A 620 g battery pack, 40 × 117 × 72 mm, must stay put in a bench instrument when it is carried or turned over for service, yet come out from above. Taking the middle of the pack's plan and the tray's underside as origin (x rearward), the pack stands on a 1.52 mm tray floor, which has screw holes over M3 threads at x −29.5, y ±12; the tray's rear wall has its inner face at x 20.76, is 91 mm high and holds M3 nuts at z 85, y ±12. A foam pad 3 mm thick lies on the pack's top and is to be squeezed by 0.9 mm, the pack's plug rises from the top between y −34 and −24, and 150 sets are built a year.

Tray and strap should close a loop round the pack, so the strap starts at the front screws, climbs the front, crosses the top and turns up against the rear wall. Three bends in one laser-cut strip do this without a tool.

The underside of the top run lies 2.1 mm above the pack, which squeezes the 3 mm pad by the 0.9 mm wanted. The ear's holes are 4 mm for M3 screws, so the strap can be pressed down before they are tightened. The foot's holes are 3.4 mm.

A width of 40 mm covers both screw pairs and stays 4 mm from the plug. Upside down, the pack pulls with 6.1 N; over a 41.5 mm span that gives 63/15.4 = 4 MPa in 1.52 mm sheet, so strength doesn't set the thickness. 5052 bends at a radius of one thickness without cracking, and anodising protects it.

The model, in CadQuery:

```python
"""Battery strap. Its foot is screwed down and its ear to the tray's wall, so that strap and tray close round the pack."""

import cadquery as cq


def grid(xs, ys):
    return [(x, y) for x in xs for y in ys]


def both(value, about=0):
    return about - value, about + value


CLEAR = {2: 2.4, 2.5: 2.9, 3: 3.4, 4: 4.5, 5: 5.5}
SHEET = 1.52
BATTERY_SIZE = (40, 117, 72)
TRAY_FRONT = -34.5
TRAY_H = 91
STRAP_SCREW_Y = both(12)
STRAP_SCREWS = grid((-29.5,), STRAP_SCREW_Y)
STRAP_W, PAD_T, PAD_SQUEEZE = 40, 3, 0.9
STRAP_EAR_Z = TRAY_H - 6
STRAP_EAR_HOLE = 4

PACK_X = BATTERY_SIZE[0] / 2 + SHEET
STRAP_TOP = SHEET + BATTERY_SIZE[2] + PAD_T - PAD_SQUEEZE + SHEET / 2
STRAP_EAR_SCREWS = grid(STRAP_SCREW_Y, (STRAP_EAR_Z,))

# Faces of the sheet, low side first
FOOT_Z = (SHEET, 2 * SHEET)
WALL_X = both(SHEET / 2, -PACK_X)
TOP_Z = both(SHEET / 2, STRAP_TOP)
EAR_X = both(SHEET / 2, PACK_X - SHEET)

# Corners (x, z) on the inside and the outside of each bend
INSIDE = [(WALL_X[0], FOOT_Z[1]), (WALL_X[1], TOP_Z[0]), (EAR_X[0], TOP_Z[1])]
OUTSIDE = [(WALL_X[1], FOOT_Z[0]), (WALL_X[0], TOP_Z[1]), (EAR_X[1], TOP_Z[0])]

strap = (
    cq.Workplane("XZ")
    .polyline([
        (TRAY_FRONT, FOOT_Z[0]),
        OUTSIDE[0],
        INSIDE[1],
        OUTSIDE[2],
        (EAR_X[1], TRAY_H),
        (EAR_X[0], TRAY_H),
        INSIDE[2],
        OUTSIDE[1],
        INSIDE[0],
        (TRAY_FRONT, FOOT_Z[1]),
    ])
    .close()
    .extrude(STRAP_W / 2, both=True)
)

# Sheet bent with an inside radius of one thickness
for corners, radius in ((INSIDE, SHEET), (OUTSIDE, 2 * SHEET)):
    for x, z in corners:
        strap = strap.edges("|Y").edges(cq.selectors.NearestToPointSelector((x, 0, z))).fillet(radius)

result = (
    strap
    .copyWorkplane(cq.Workplane("XY", origin=(0, 0, FOOT_Z[1])))
    .pushPoints(STRAP_SCREWS)
    .hole(CLEAR[3], SHEET)
    .copyWorkplane(cq.Workplane("YZ", origin=(EAR_X[1], 0, 0)))
    .pushPoints(STRAP_EAR_SCREWS)
    .hole(STRAP_EAR_HOLE, SHEET)
)
```
